A rubber gaiter keeps dust and fingers out of the round opening that a robot's front and rear covers form, and four equal segments clamp its rim down. The covers meet with a 2 mm gap on each side of the robot, midway between two screws, so two of the segments bridge it. The opening has a radius of 254 mm. The rubber's flange is 1.5 mm thick and reaches out to 268 mm. Sixteen plastic pips, 6 mm across, come up through it on a radius of 261 mm, starting 11.25° from the robot's centreline. They stand 1.25 mm high and take 2.9 mm tapping screws. The lowered load plate passes 26 mm above the covers. 4,000 segments are needed a year, in the covers' colour.

The pips already set how far the rubber is squeezed at the screws, 0.25 mm, so the segment only has to bridge from one screw to the next, about 102 mm. It doesn't stay flat there. Rubber with a modulus of about 2.5 MPa, squeezed by a sixth, pushes up with some 6 N on each millimetre of length, enough to bow a strip 14 mm wide and 1.5 mm thick by over 5 mm. So the strip rises by the 0.25 mm, and midway it merely rests on the rubber. That keeps the rim covered against fingers and dust, but it isn't a tight seal.

I laser-cut it from 1.5 mm 5052 sheet and paint it. It covers the rubber's full 14 mm flange, from radius 254 to 268. Four 3.4 mm holes lie in the middle of that width, with 5.3 mm of metal on each side. They let the 2.9 mm screws shift a little, which takes up the moulded covers' tolerance, while the metal round each hole still bears on its 6 mm pip.

Each segment spans 89.6°, not 90°. That leaves a gap of about 1.8 mm between neighbours, so paint and tolerance can't make them ride up on each other.

The part in build123d (millimetres):

```python
"""Gaiter clamp. A quarter of the ring that holds the gaiter on the covers"""

from math import cos, radians, sin, tan
from build123d import *

T_1 = 1.52
CLEAR = {3: 3.4, 4: 4.5, 5: 5.5, 6: 6.6, 8: 9, 10: 11}
OPENING_D = 508  # a finger's 25 mm (ISO 13854) round all that rises through it
GAITER_FLANGE = 14
CLAMPS = 4
CLAMP_SCREWS = 16


def slope(angle):
    return tan(radians(angle))


def circle_of(count, pcd, start=0, x=0, y=0):
    """Points on a bolt circle."""
    return [(x + pcd / 2 * cos(a), y + pcd / 2 * sin(a)) for a in (radians(start + 360 * k / count) for k in range(count))]


clamp_screws = circle_of(CLAMP_SCREWS, OPENING_D + GAITER_FLANGE, 180 / CLAMP_SCREWS)

inner, half = OPENING_D / 2, 180 / CLAMPS - 0.2
with BuildPart() as part:
    with BuildSketch():
        Circle(inner + GAITER_FLANGE)
        Circle(inner, mode=Mode.SUBTRACT)
        Polygon((0, 0), (OPENING_D, -OPENING_D * slope(half)), (OPENING_D, OPENING_D * slope(half)), align=None, mode=Mode.INTERSECT)
        with Locations(*clamp_screws):
            Circle(CLEAR[3] / 2, mode=Mode.SUBTRACT)
    extrude(amount=T_1)

result = part.part
```
